The upper arm of our robot is a tube, and its lower end has to meet the wider shoulder joint. This part makes that step. One per arm, 1,500 a year.

Datum: the joint face, z = 0, with z along the tube.
- Joint: a port of Ø88, 3.5 mm deep; two 5 mm dowels on Ø100, reaching 5.5 mm past the face; and a split clamp ring with 15° flanks, bore Ø119, groove Ø126, reaching to z = 5.5. A cover ring needs the space up to z = 6, out to Ø150.
- Tube: aluminium, Ø108 outside, starting at z = 35. It is bored to Ø101 for 26 mm and has a 3 mm wide keyway, 1 mm deep and in line with a dowel, which sets the angle between the joint's axes.
- A bundle of five wires runs through the middle.

The worst load is 645 N·m of bending, when the shoulder's brake catches the moving arm and its clutch slips; the drive alone gives 330 N·m. The arm works in a dusty welding shop and nothing may work loose.

A round part with a step from Ø150 to Ø108 is turning work, so I turn it from 6061-T6 in two chuckings, then drill the dowel holes and mill the key's pocket.

At the joint it has a spigot of Ø87.96, 2.5 mm long, and a tapered lip of Ø125 for the clamp. Two dowel holes carry the turning. From z = 12 the outside slopes down to the tube's diameter with rounded corners.

At the tube a plug of Ø100.9 goes in for 25 mm and is bonded, with 0.05 mm of glue a side. Under 645 N·m the glue sees 645,000 / (π × 50.5² × 25) = 3.2 MPa, low for a structural adhesive. The plug's wall is 3 mm and sees about 29 MPa.

A pocket in the plug holds a small key that stands 0.85 mm proud and fixes the angle while the glue cures. The bore is at least Ø80, ample for the wires.

CAD program (build123d, mm):

```python
"""Upper arm flare."""

import math
from functools import cache
from build123d import *

SLIP = 0.02  # a side, on pilots
BOND = 0.05  # a side, the glue line
LEAD_IN = 0.5
LIP_INSET, THROAT_INSET, LIP_TIP, LIP_FLANK = 12.5, 16, 2.4, 15
CLAMP_WIDTH = 11
SPIGOT = 2.5
DOWEL = 5
SLEEVE = 9.7
RADIAL_SCREWS = 8
BEARING_WIDTH, SEAL_WIDTH, PRELOAD_GAP, STEADY_WIDTH, TUBE_HUB = 7, 4, 1.5, 4, 3
RETAINER_ROOM = 2
KEY = 3
KEY_LENGTH = 6
GEAR_PILOT = 4
OUTER_SCREWS = 12
INNER_SCREWS = 16
CORD = 1.5
CORD_GROOVE = 2
STAR_HIGH = 5.2
STAR_THICK = 2
SHIM = 1
DISC_CONE = 0.25
SOLENOID_SPAN = 21
BOARD_POST = 18
PLATE_POST = 8
BOARD_THICK = 1.6
POLE, TRACK_GAP, READER, READ_GAP = 1.28, 3.6, 0.9, 0.4  # the iC-MU's pole width, and the distance of its two rows of sensors
CODE_RING = 4
CODE_CAP = 1.5
EARTH_INSET = 7.5


def tan(degrees):
    return math.tan(math.radians(degrees))


def polar(r, degrees, z=0):
    return (r * math.cos(math.radians(degrees)), r * math.sin(math.radians(degrees)), z)


class Size:
    """One size of joint module. Its axis is z, with the lid above and the output below; the neck points to +x at z = 0.
    plugs: x, y and turn of the board's sockets for power (shaft side, neck side), bus (the same), motor and brake.
    discs: outside and inside diameter, thickness, newtons and number of the brake's nested disc springs.
    earth_arms: the wire plate's arms that carry the earth screws of the shaft's and the neck's side.
    pole_pairs: of the master tracks of the motor's and the output's encoder ring."""

    def __init__(self, **sizes):
        vars(self).update(sizes)
        self.clamped = self.band > CLAMP_WIDTH
        self.face = self.mouth - self.band / 2
        self.nose = self.face - SPIGOT if self.clamped else self.mouth - self.band + 0.5
        self.gear_face = self.mouth + self.disc
        self.spline_top = self.gear_face + self.spline_width
        self.brim_top = self.ledge - self.plate
        self.cord_r = (self.plate_cord + CORD) / 2
        self.brim_r = self.cord_r - CORD_GROOVE
        self.race_top = self.brim_top - self.brim
        self.race_low = self.race_top - self.race_width
        self.stack_low = self.ledge + 1.5 + self.coil
        self.stack_top = self.stack_low + self.stack
        self.lead_height = self.stack_top + 2
        self.front_bearing = self.gear_face + GEAR_PILOT - BEARING_WIDTH
        self.front_seal = self.front_bearing - PRELOAD_GAP - SEAL_WIDTH
        self.hub = self.nose - TUBE_HUB
        self.rear_seal = self.ledge + 2.5
        self.cam_low = self.gear_face + GEAR_PILOT + 1
        self.cam_top = self.spline_top + 3
        self.seat_r, self.collar_r = self.shaft_r + 1.5, self.shaft_r + 2.5
        self.cam_seat = self.cam_low + 1.2
        self.cam_key = (self.cam_seat + self.cam_top) / 2
        self.ceiling = self.deck - BEARING_WIDTH
        self.roof = self.ceiling + self.wall
        self.rear_bearing = self.ceiling + RETAINER_ROOM
        self.spacer = self.rear_bearing + BEARING_WIDTH
        self.star = self.deck + STAR_HIGH
        self.top_plate = self.star + STAR_THICK
        across, _, thick, _, count = self.discs
        self.shim_r = math.ceil(across + 0.5) / 2
        self.disc_heights = [self.top_plate + SHIM + k * thick for k in range(count)]
        self.clip_seat = self.disc_heights[-1] + thick + DISC_CONE
        self.board = self.deck + BOARD_POST
        tracks = [pairs * POLE / math.pi for pairs in self.pole_pairs]
        motor_reader, output_reader = (round(4 * (track - TRACK_GAP / 2)) / 4 for track in tracks)
        self.readers = ((0, motor_reader), (-output_reader, 0))
        self.code_r = [math.ceil(track + TRACK_GAP / 2) for track in tracks]
        self.cap = CODE_CAP * (tracks[0] - 1.5 * TRACK_GAP < self.shaft_r)  # the inner track then lies over the shaft's end
        self.motor_ring = self.board - READER - READ_GAP - CODE_RING - self.cap
        self.shaft_top = self.motor_ring + CODE_RING - 0.5
        self.steady = self.shaft_top - STEADY_WIDTH
        self.output_ring = self.board + BOARD_THICK + READER + READ_GAP
        self.wire_plate = self.board + BOARD_THICK + PLATE_POST
        self.board_r = self.post_r + 3.8
        self.way_x = self.brake_r - 2  # the board is cut away beyond this for the wires
        self.post_spots = [polar(self.post_r, a) for a in self.posts]
        # A lug's wire leaves along x: toward the shaft, or across its arm toward the neck
        self.earths = [Rot(0, 0, arm) * Pos(self.post_r - EARTH_INSET, 0) * Rot(0, 0, turn) for arm, turn in zip(self.earth_arms, (180, -90))]
        self.outer_angles = [self.posts[0] + k * 360 / OUTER_SCREWS for k in range(OUTER_SCREWS)]
        self.outer_spots = [polar(self.outer_r, a) for a in self.outer_angles]
        steps = INNER_SCREWS + 2 * self.clamped  # two places are left for the dowels
        angles = [(k + (not self.clamped) / 2) * 360 / steps for k in range(steps)]
        self.inner_spots = [polar(self.inner_r, a) for a in angles if a % 180]
        self.dowel_spots = [(self.inner_r, 0, 0), (-self.inner_r, 0, 0)]
        self.brake = Rot(0, 0, self.brake_angle) * Pos(self.brake_r, 0, self.deck)
        self.solenoid_posts = [self.brake * Pos(0, side * SOLENOID_SPAN / 2) for side in (1, -1)]


LARGE = Size(
    name="Large", r=75, mouth=-82, neck=82, band=12, rim=60, slant=16, rim_shift=0, top=90, lean=5, crown=11,
    post_r=66, posts=(30, 90, 150, 210, 270, 330), lid_posts=(25, 20, 15, 15, 20, 25),
    wall=4, pilot=44, disc=7, ledge=-26, deck=31, brake_r=61, brake_angle=120, star_hub=22.5,
    pitch_r=40, spline_r=56, spline_width=20, gear_r=71, race_width=19, brim=3, plate=5,
    screw=5, screw_length=35, inner_r=50, inner_seat=-82.5, outer_r=65.5, plate_cord=120, discs=(46, 35.5, 0.7, 350, 3),
    stator_r=52, gap_r=31, stack=34, coil=6, shaft_r=17.5, bearing_r=23.5, clip=1.5, groove=1,
    track_r=16, front_seal_r=21, rear_seal_r=23.5, steady_r=13.5, tube_r=10, waist_r=10.3, bore_r=8.5, pole_pairs=(64, 64), bundle=4.2, grommet=14, arch=33,
    plugs=((-35, -6, 90), (42, 0, 90), (-35, 7, 90), (46, 13, 90), (12, -38, -70), (-22, 38, 30)), earth_arms=(150, 30))
UPPER_R, UPPER_WALL = 54, 4
SOCKET, SOCKET_SKIM, PLUG_WALL = 25, 0.5, 3  # bonded lap of the tube ends
TUBE_KEY = 5
TUBE_KEY_PROUD = 0.8
UPPER_FLARE = 35
ABOVE = (Align.CENTER, Align.CENTER, Align.MIN)
BELOW = (Align.CENTER, Align.CENTER, Align.MAX)
SIDEWAYS = Location(Plane.YZ)  # z along a module's neck


def section(corners):
    """A section in the XZ plane. A corner is (r, z); a third number is its chamfer or, if negative, its radius."""
    with BuildSketch(Plane.XZ) as half:
        with BuildLine():
            Polyline(*[c[:2] for c in corners], close=True)
        make_face()
        for r, z, size in (c for c in corners if len(c) == 3):
            corner = half.vertices().sort_by_distance((r, z, 0))[0]
            chamfer(corner, size) if size > 0 else fillet(corner, -size)
    return half.sketch


def key_place(r, z):
    """The floor of a key's pocket, on the -x side of a round piece."""
    return Pos(-r, 0, z) * Rot(0, -90, 0)


def key_outline():
    with BuildSketch() as outline:
        SlotOverall(KEY_LENGTH, KEY)
    return outline.sketch


def lip(s, z, way):
    """Corners of the tapered lip that a clamp grips, from its face at z out to the edge of the band."""
    root = LIP_TIP + (THROAT_INSET - LIP_INSET) * tan(LIP_FLANK)
    return [(s.r - LIP_INSET, z, 0.3), (s.r - LIP_INSET, z + way * LIP_TIP), (s.r - THROAT_INSET, z + way * root), (s.r - THROAT_INSET, z + way * s.band / 2)]


def radial_places(z, r):
    return [Rot(0, 0, k * 360 / RADIAL_SCREWS) * Pos(r, 0, z) * SIDEWAYS for k in range(RADIAL_SCREWS)]


def tube_key_place(r, wall, length):
    return Rot(0, 0, 180) * key_place(r - wall + SOCKET_SKIM + TUBE_KEY_PROUD - KEY, length + TUBE_KEY)


def tube_end_profile(s, r, wall, length):
    edge, plug = s.band / 2, r - wall + SOCKET_SKIM - BOND
    wide = s.r - r > 10
    flare = [(s.r, edge, 0.3), (s.r, edge + (6 if wide else 3), -4), (r, length - (6 if wide else 3), -10), (r, length), (plug, length), (plug, length + SOCKET, LEAD_IN)]
    if not s.clamped:
        return [(s.pilot - 6, 0.5 - edge, LEAD_IN), (s.pilot - SLIP, 0.5 - edge, LEAD_IN), (s.pilot - SLIP, SLEEVE - edge), (s.pilot + 3, SLEEVE - edge), (s.pilot + 4.5, edge),
                *flare, (plug - PLUG_WALL, length + SOCKET), (plug - PLUG_WALL, edge + 5), (s.pilot - 6, edge)]
    return [(s.pilot - 4, -SPIGOT, LEAD_IN), (s.pilot - SLIP, -SPIGOT, LEAD_IN), (s.pilot - SLIP, 0), *lip(s, 0, 1), *flare,
            (plug - PLUG_WALL, length + SOCKET), (plug - PLUG_WALL, min(length - 4, 20)), (s.pilot - 4, 11)]


@cache
def make_tube_end(s, r, wall, length):
    with BuildPart() as end:
        revolve(section(tube_end_profile(s, r, wall, length)), Axis.Z)
        extrude(tube_key_place(r, wall, length) * key_outline(), KEY, mode=Mode.SUBTRACT)
        if s.clamped:
            with Locations(*s.dowel_spots):
                Cylinder(DOWEL / 2, 6, align=ABOVE, mode=Mode.SUBTRACT)
        else:
            with Locations(*radial_places(0, s.pilot)):
                Cylinder(2, 7, align=BELOW, mode=Mode.SUBTRACT)
    return end.part


result = make_tube_end(LARGE, UPPER_R, UPPER_WALL, UPPER_FLARE)
```
